Each rear wheel of a robotic mower is a rubber tyre round a hub motor, and this rim joins the two. The hub's outer face is zero; distances inward to the mower are negative.

A pilot 34 mm across and six M4 screws on a 72 mm circle hold the rim to that face. Behind it the motor fills a cylinder 94 mm across, down to −67. The tyre reaches from 15 to −65; its bore is 129 mm outside and widens to 130.5 mm inside, with 12 keyways that reach to 135 mm at the face and narrow from 3.7 mm wide inside to 2.3 mm there. From 3 outward a lip closes it to 120 mm. It must be stretched on from the outer side and not creep round.

The wheel passes 7 N m at most and takes 160 N in a knock, in mud, water and frost. With two to a mower, 40,000 are made a year.

The shape is a drum with one flat end, open toward the motor. It suits a two-part mould, and glass-filled polypropylene is stiff enough, ignores water and needs no paint.

The end is 3 mm thick and the drum 2.6 mm. Its outside is 132 mm across at the hub's face, about 2% more than the tyre's bore, so the stretched rubber grips it. It widens inward by 0.6 degrees, as the tyre's bore does, which also lets it leave the mould.

Twelve keys, 1.5 mm high and narrowing from 3.6 mm wide inside to 2.3 mm at the hub's face, carry the torque: 7 N m at 67 mm radius is 105 N, or 9 N for each key. Grip alone might fail when water gets under the rubber.

Twelve triangular ribs inside join end and drum, so that a knock at the inner edge doesn't fold it. They keep clear of the motor, and their roots are rounded by 1.2 mm.

The part in CadQuery (millimetres):

```python
"""Rear rim."""

from math import radians, tan
import cadquery as cq

DRAFT = 0.6
WHEEL_SCREW_R = 36
WHEEL_SCREWS = 6
PILOT_D = 34
RIM_R = 66
TYRE_KEYS = 12


def drafted(half, z0, z1):
    """A bar along x, 2 * half wide at z0, drawn to z1 and narrowing by the draft angle."""
    tip = half - abs(z1 - z0) * tan(radians(DRAFT))
    return cq.Workplane("YZ").polyline([(-half, z0), (half, z0), (tip, z1), (-tip, z1)]).close().extrude(80)


def prism(points):
    return cq.Workplane("XZ").polyline(points).close().extrude(3, both=True)


def ring_of(shape, count, start=0):
    return [shape.rotate((0, 0, 0), (0, 0, 1), start + 360 * k / count) for k in range(count)]


def wheel_holes(z0, z1):
    return (
        cq.Workplane("XY", origin=(0, 0, z0))
        .polarArray(WHEEL_SCREW_R, 30, 360, WHEEL_SCREWS)
        .circle(4.5 / 2)
        .extrude(z1 - z0)
    )


def rim_r(z):
    return RIM_R - z * tan(radians(DRAFT))


def tyre_keys():
    key = prism([(rim_r(0) - 1, 0), (rim_r(0) + 1.5, 0), (rim_r(-63) + 1.5, -63), (rim_r(-63) - 1, -63)])
    return ring_of(key.intersect(drafted(1.8, -63, 1)), TYRE_KEYS)


def make_rear_rim():
    rim = (
        cq.Workplane("XZ")
        .polyline([
            (PILOT_D / 2 + 0.15, 0),
            (rim_r(0) - 2.6, 0),
            (rim_r(-63) - 2.6, -63),
            (rim_r(-63), -63),
            (rim_r(3), 3),
            (PILOT_D / 2 + 0.15, 3),
        ])
        .close()
        .revolve(360, (0, 0, 0), (0, 1, 0))
    )
    # the inner corner under the web, then the outer corner on top
    rim = rim.edges(cq.selectors.RadiusNthSelector(1)).fillet(1.5)
    rim = rim.edges(">Z").edges(cq.selectors.RadiusNthSelector(-1)).fillet(2)

    rib = prism([(48.5, 1), (rim_r(1) - 1, 1), (rim_r(-50) - 1, -50), (61, -50)]).intersect(drafted(1.2, 1, -51))
    for r in ring_of(rib, TYRE_KEYS, 15):
        rim = rim.union(r)
    rim = (
        rim.edges()
        .filter(lambda e: e.geomType() not in ("LINE", "CIRCLE") and e.Length() > 40)
        .fillet(1.2)  # the ribs' roots
    )

    for key in tyre_keys():
        rim = rim.union(key)
    return rim.cut(wheel_holes(-1, 4))


result = make_rear_rim()
```
